Design the fork that hinges the lower end of an electric actuator to the block of a universal joint. Yearly need: 360.

Datum: the hinge centre, with the actuator's end wall 50 mm away along the actuator.
- Hinge pin 14 mm, running in two bought flanged bushes: 16 mm outside, 12 mm long, with a 22 × 1 mm flange on the inside
- Joint block 37.9 mm wide along the pin
- The mating fork swings with the block and sweeps a radius of 36.2 mm round the pin
- The end wall has a 24 mm centring bore 3.5 mm deep, and four countersunk M8 holes at ±11 mm along the pin and ±22 mm across it. The screws enter from behind the wall and reach 13 mm beyond it
- Load: 13.6 kN peak along the actuator, push or pull, with no side thrust on the ears
- Indoors, no greasing

At 13.6 kN, reversing, a tough steel is the safe choice: 42CrMo4, turned from bar to 68 mm and then milled to a fork.

The slot is 40 mm wide, which takes the block and both bush flanges with 0.1 mm to spare. Its floor lies 37 mm from the pin's centre, just beyond the 36.2 mm sweep. That leaves a 13 mm floor, which the four M8 threads use fully.

Each ear is 12 mm thick with a 14 mm end radius round the 16 mm bush seat. Half the load on the remaining section gives 6800 / 141 mm² = 48 MPa. Radii of 8.5 mm blend the ears into the disc. The slot's corners stay square, as nothing bends the ears apart.

A 3 mm pilot, 23.97 mm across, centres the fork in the end wall, so the screws only clamp.

The part in build123d (millimetres):

```python
"""Foot yoke."""

from collections import namedtuple
from build123d import *

YOKE_D, YOKE_FLATS, YOKE_SEAT, FORK_DEPTH, FORK_W, EAR_BLEND = 68, 64, 50, 37, 40, 8.5
SMALL_EAR = 14
SMALL_PIN_D = 14
Bush = namedtuple("Bush", "pin d length flange_d flange_t")  # ISO 3547 flanged, PTFE lined, for an f7 pin in an H7 seat
SMALL_BUSH = Bush(SMALL_PIN_D - 0.02, 16, 12, 22, 1)
SEAT_LEAD_IN = 0.5
YOKE_PILOT_D, YOKE_PILOT_L, YOKE_SCREW_AT = 24, 3, (11, 22)  # foot yoke
RUNNING = 0.03
PITCH = {3: 0.5, 4: 0.7, 5: 0.8, 6: 1, 8: 1.25, 10: 1.5, 12: 1.75, 16: 2, 24: 3}
UNDER_REAMER = 0.6  # a blind hole is drilled so much deeper than it is reamed
DOWN = (0, 0, -1)
Round = namedtuple("Round", "outside inside threads", defaults=((), ()))  # a turned outline: (diameter, z[, chamfer]), z rising
Bore = namedtuple("Bore", "at d depth along kind blind sink", defaults=(DOWN, "drill", False, ()))  # sink: (d,) a cone, (d, depth) a step


def both_sides(points):
    return [(x, side * y) for x, y in points for side in (-1, 1)]


def square_of(x, y):
    return both_sides([(-x, y), (x, y)])


def chamfered(outline):
    """The (diameter, z) points of a turned outline, with its chamfers cut."""
    points = []
    for k, (d, z, *edge) in enumerate(outline):
        for other in (outline[k - 1], outline[k + 1]) if edge else ():
            way = Vector((other[0] - d) / 2, other[1] - z).normalized() * edge[0]
            points.append((d + 2 * way.X, z + way.Y))
        points += [] if edge else [(d, z)]
    return points


def half_section(shape):
    inside = shape.inside or [(0, z) for d, z, *_ in (shape.outside[0], shape.outside[-1]) if d]
    with BuildSketch(Plane.XZ) as sketch:
        with BuildLine():
            Polyline([(d / 2, z) for d, z in chamfered(shape.outside) + chamfered(inside)[::-1]], close=True)
        make_face()
    return sketch.sketch


def barrel(d, start, end, edge=0.5, bore=False):
    """A plain diameter with both edges broken, as an outline."""
    face = d + (2 if bore else -2) * edge
    return [(face, start), (d, start + edge), (d, end - edge), (face, end)]


def cutter(hole):
    """The room of one hole. A blind thread has three pitches of core hole under it; a "point" hole ends in the drill's cone."""
    over = 0 if hole.blind else 0.5
    points = [(hole.d, -0.5), (hole.d, hole.depth + over)]
    if len(hole.sink) == 1:
        points[:1] = [(hole.sink[0], -0.5), (hole.sink[0], 0), (hole.d, (hole.sink[0] - hole.d) / 2)]
    elif hole.sink:
        points[:1] = [(hole.sink[0], -0.5), hole.sink, (hole.d, hole.sink[1])]
    if hole.kind == "tap" and hole.blind:
        core = round(hole.d - PITCH[hole.d] + 0.001, 1)
        points += [(core, hole.depth), (core, hole.depth + 3 * PITCH[hole.d])]
    if hole.kind == "ream" and hole.blind:
        points += [(hole.d - 0.2, hole.depth), (hole.d - 0.2, hole.depth + UNDER_REAMER), (0, hole.depth + UNDER_REAMER + 0.3 * hole.d)]
    if hole.kind == "point":
        points.append((0, hole.depth + 0.3 * hole.d))
    room = Solid.revolve(half_section(Round(points)).face(), 360, Axis.Z)
    return room.moved(Plane(hole.at, z_dir=hole.along).location)


def cutters(holes):
    return [cutter(hole) for hole in holes]


def yoke_blank(ear, stud, threads=()):
    return Round([*stud, (YOKE_D, -YOKE_SEAT, 1), (YOKE_D, ear)], (), threads)


def piloted(d, length, ear):
    return yoke_blank(ear, [*barrel(d - RUNNING, -YOKE_SEAT - length, -YOKE_SEAT)[:2], (d - RUNNING, -YOKE_SEAT)])


FOOT_YOKE = piloted(YOKE_PILOT_D, YOKE_PILOT_L, SMALL_EAR)
FORK_FLOOR = YOKE_SEAT - FORK_DEPTH
FOOT_YOKE_HOLES = [Bore((x, y, -FORK_DEPTH), 8, FORK_FLOOR, kind="tap") for x, y in square_of(*YOKE_SCREW_AT)]


def ear_outline(ear):
    """Seen along the pin: the ear, blended into the yoke's disc."""
    root, wide = -FORK_DEPTH, YOKE_D / 2 + 1
    with BuildSketch() as sketch:
        with BuildLine():
            FilletPolyline((-wide, root), (-ear, root), (-ear, 0), radius=EAR_BLEND)
            ThreePointArc((-ear, 0), (0, ear), (ear, 0))
            FilletPolyline((ear, 0), (ear, root), (wide, root), radius=EAR_BLEND)
            Polyline((wide, root), (wide, -3 * YOKE_SEAT), (-wide, -3 * YOKE_SEAT), (-wide, root))
        make_face()
    return sketch.sketch


blank = FOOT_YOKE
ear = SMALL_EAR
bush = SMALL_BUSH
holes = FOOT_YOKE_HOLES
root = 0

seats = [Bore((side * FORK_W / 2, 0, 0), bush.d, YOKE_D / 2, (side, 0, 0), "ream", sink=(bush.d + 2 * SEAT_LEAD_IN,)) for side in (-1, 1)]
with BuildPart() as piece:
    revolve(half_section(blank), Axis.Z)
    extrude(Plane.YZ * ear_outline(ear), YOKE_FLATS / 2, both=True, mode=Mode.INTERSECT)
    with BuildSketch(Plane.XZ):
        with Locations((0, YOKE_D / 2 - FORK_DEPTH)):
            RectangleRounded(FORK_W, YOKE_D, root) if root else Rectangle(FORK_W, YOKE_D)
    extrude(amount=YOKE_D, both=True, mode=Mode.SUBTRACT)
    add(cutters(seats + holes), mode=Mode.SUBTRACT)

result = piece.part
```
